- Stiffener for the underside of a 2 mm steel seat that carries a lamp column and a touchscreen. One design serves three places: ahead of the column, behind it, and ahead of the screen.
- Datum: column axis on the seat's underside.
- The seat's flat part reaches 157.8 each side; its supports are 170 each side.
- Column fixings: lampholder screw heads extend to 93 ahead of and behind the axis.
- Behind the column a seat opening starts at 120.
- Ahead of the screen a strip 21.5 wide remains between screen opening and seat edge.
- Leads cross 45 below the seat.
- Load: 800 N up or down at mid-span, when the column's top is pushed.
- Dry interior. 1,200 a year.

Depth gives stiffness at little weight, so the beam is an angle with its deep leg hanging down. It is 2 mm DC01, laser-cut with one bend, spot welded to the seat, seam-welded to it across both ends of the upper leg, and coated with it.

The upper leg is 20 mm wide, which fits the 21.5 mm strip ahead of the screen and lets one part serve all three places. Beside the column the hanging leg stands at 98 mm, 5 mm clear of the screw heads, and the upper leg ends at 118, short of the rear opening. The length of 314 mm stops 0.8 mm before the seat's bends. Past the beam's ends the bare seat takes 400 N × 13 mm = 5.2 N m. On a strip 60 mm wide and 2 mm thick that is 130 MPa, below the 140 MPa at which DC01 may yield, but so close to it that it is to be tested. A beam of 300 mm would leave 20 mm bare, and 8 N m would give 200 MPa. The seam welds are needed for the same reason: the outermost spot welds sit some way in from the ends, and without the seams the seat would work alone as far as those.

The 30 mm depth comes from the load. 800 N in the middle of 340 mm gives 68 N m. With a 60 mm strip of the seat working as its flange, the section has about 15,100 mm⁴, and the lower edge sees 118 MPa. DC01 yields at 140 MPa or more, so the margin is modest. It still leaves 15 mm above the leads.

The model, in build123d:

```python
"""Seat beam. Stiffens the seat before and behind the column, and ahead of the screen; y is from the column, and z from the floor, with the seat's underside at 491.8"""

from build123d import *

SKIN_T = 1.2
BRACKET_T = 2
DECK_Z = 495
SEAT_UNDERSIDE = DECK_Z - SKIN_T - BRACKET_T
BEAM_Y = 98
BEAM_W = 20
BEAM_H = 30
BEAM_L = 314  # almost to the seat's bends; the upper leg is seam-welded across both ends


def folded(t, *corners):
    """The section of a folded sheet. The metal lies left of the line through corners; each bend's inside radius is t."""
    line = [Vector(*c) for c in corners]
    left = [Vector(0, 0, 1).cross(b - a).normalized() for a, b in zip(line, line[1:])]
    back = [p + (m + n) * (t / (1 + m.dot(n))) for p, m, n in zip(line, left[:1] + left, left + left[-1:])]
    with BuildSketch() as section:
        Polygon(*line, *reversed(back), align=None)
        for k in range(1, len(line) - 1):
            outer, inner = (line[k], back[k]) if left[k - 1].cross(left[k]).Z > 0 else (back[k], line[k])
            fillet(section.vertices().sort_by_distance(outer)[0], 2 * t)
            fillet(section.vertices().sort_by_distance(inner)[0], t)
    return section.sketch


with BuildPart() as beam:
    section = folded(BRACKET_T, (BEAM_Y + BEAM_W, SEAT_UNDERSIDE), (BEAM_Y, SEAT_UNDERSIDE), (BEAM_Y, SEAT_UNDERSIDE - BEAM_H))
    extrude(Plane.YZ * section, BEAM_L / 2, both=True)

result = beam.part
```
